- Turns a steering flap from a servo inside a dry underwater hull. Sea water at 2.0 MPa outside must stay out.
- All distances are from the hull's axis, outward along the shaft.
- Drive: a slot 4 mm wide in a Ø14 disc, open at 66.9, floor at 62.4. The disc needs 0.4 mm of play at each end.
- Seal bore: Ø10.1, from 69 to 81.
- Inner bush: bore Ø10.04, from 83 to 90; its flange also stops the flap from moving inward.
- Flap: from 90.1 to 232.3, bore Ø10.1, with two Ø3 grooved cross pins at 170 and 215, square to the disc's slot.
- Outer bush: bore Ø6.04, from 233 to 239, in a blind hole that ends at 243.
- Torque 4.1 N m at most; side load about 15 N; travel ±25°.
- 48 a year.

One shaft has to seal, bear and drive, most of it in salt water. Cold-drawn 316 bar, 10 mm thick, resists the water and yields at about 400 MPa. The stub and the grooves are turned. The rest of the inner end is only polished to 9.97 mm, since 0.015 mm a side is too little to turn; the bar keeps its bright surface inside the flap.

Two grooves, 7.6 mm across the floor, carry O-rings of 7.3 × 1.5 mm in the seal bore, one as reserve for the other. They're squeezed by about a sixth. Torsion at the grooves is 16 × 4,100 / (π × 7.6³) = 48 MPa.

The inner end is milled to a tongue 3.94 mm thick with lead-ins, since it finds its slot blind. Twisting stresses it to roughly 110 MPa, the highest in the shaft. Its tip and shoulder, at 62.9 and 67.4, each stop 0.5 mm from the disc as assembled, since water pushes the flap 0.1 mm inward onto the bush's flange. That keeps 0.4 mm at depth; 0.4 mm as assembled would leave only 0.3 mm.

The outer end steps down to a 6 mm stub that ends at 240, clear of the blind hole's floor. Water pushes the shaft in with 158 N; the pins pass that to the flap, and the flap to the bush's flange. The pins grip by their own grooves, so their holes in the shaft are drilled to the full 3.00 mm; at 2.98 mm, the size for plain dowels, the pins could jam on their way in.

The model, in CadQuery:

```python
"""Flap shaft. Its x counts from the hull's axis; the tongue at the inner end enters the coupling disc."""

import cadquery as cq

EDGE = 0.5  # usual chamfer
FLAP_ROOT = 90.1
FLAP_PIN_R = (170, 215)  # the cross pins that hold the flap
FLAP_SHAFT_D, FLAP_STUB_D, SHAFT_PLAY = 10, 6, 0.03  # cold-drawn shafts of 400 MPa yield
FLAP_SHAFT_R = (62.9, 67.4, 232, 240)  # tongue, shoulder, stub, tip; water moves them 0.1 mm inward
FLAP_SEAL_R, FLAP_SEAL_W, FLAP_SEAL_D = (72, 76.5), 2.1, 7.6
DISC_D = 14
SLOT_W = 4
TONGUE_LEAD = 0.8
TONGUE_T = SLOT_W - 0.06


def flap_shaft_outside():
    tongue, _, stub, tip = FLAP_SHAFT_R
    r, journal, small = FLAP_SHAFT_D / 2, (FLAP_SHAFT_D - SHAFT_PLAY) / 2, (FLAP_STUB_D - SHAFT_PLAY) / 2
    return [(tongue, journal - EDGE), (tongue + EDGE, journal), (FLAP_ROOT, journal), (FLAP_ROOT + EDGE, r), (stub - EDGE, r), (stub, r - EDGE),
            (stub, small), (tip - EDGE, small), (tip, small - EDGE)]


# Grooved pins grip in plain holes of their full size
FLAP_SHAFT_PINS = (
    cq.Workplane("XZ")
    .pushPoints([(r, 0) for r in FLAP_PIN_R])
    .circle(3 / 2)
    .extrude(FLAP_SHAFT_D, both=True)
)


def cut_tongue(part, tip, shoulder):
    """Leaves a tongue along Z, with a lead-in on both flats."""
    half = TONGUE_T / 2
    beside = (
        cq.Workplane("XY")
        .polyline([(tip, half - TONGUE_LEAD), (tip + TONGUE_LEAD, half), (shoulder, half), (shoulder, DISC_D), (tip, DISC_D)])
        .close()
        .extrude(DISC_D, both=True)
    )
    return part.cut(beside).cut(beside.mirror("XZ"))


shaft = (
    cq.Workplane("XY")
    .polyline([(FLAP_SHAFT_R[0], 0), *flap_shaft_outside(), (FLAP_SHAFT_R[-1], 0)])
    .close()
    .revolve(360, (0, 0, 0), (1, 0, 0))
)
for r in FLAP_SEAL_R:
    groove = cq.Workplane("YZ", origin=(r, 0, 0)).circle(FLAP_SHAFT_D).circle(FLAP_SEAL_D / 2).extrude(FLAP_SEAL_W)
    shaft = shaft.cut(groove)
shaft = cut_tongue(shaft, *FLAP_SHAFT_R[:2])
shaft = shaft.cut(FLAP_SHAFT_PINS)

result = shaft
```
